For each end of its travel a gantry's carriage carries an inductive sensor of its own with an 18 mm face, looking down, its face 63 mm above the beam's steel top plate. The two sit on one line along the travel, 180 mm apart. Near the sensor's own end something fixed to that plate must trip it. The signal has to come 30 mm before the carriage touches its end buffer and must stay on while the buffer yields, by up to 50 mm more. The sensor sees steel at up to about 5 mm. A toothed rack runs alongside, 43 mm from the sensor's line. No force acts on the piece; dust and spatter settle on it. Eighty are needed each year.

The sensor needs a steel edge at the right place and height, so a small upright plate welded to the beam is enough: S235, laser-cut from 12 mm plate.

It is 60 high, which leaves 3 mm under the sensor. That is inside the 5 mm range, with some reserve because the edge is narrower than the 18 mm face.

The length follows from the travel. The near end stands where the signal must begin; from there the sensor goes on for 30 mm to the buffer and at most 50 mm into it. At 90 mm long, the plate still reaches 10 mm past the sensor's centre at the worst overrun, so the signal can't drop out and let the drive push on.

At 12 mm thick on the sensor's line it stays 37 mm from the rack. It has no slots: its place is set when it is welded.

The part in CadQuery (millimetres):

```python
"""Limit cam, drawn lying flat: its length is along x, its height along y, and the edge on y = 0 is welded to the beam."""

import cadquery as cq

LIMIT_CAM = (90, 60, 12)

length, height, t = LIMIT_CAM

result = cq.Workplane("XY").box(length, height, t, centered=(True, False, False))
```
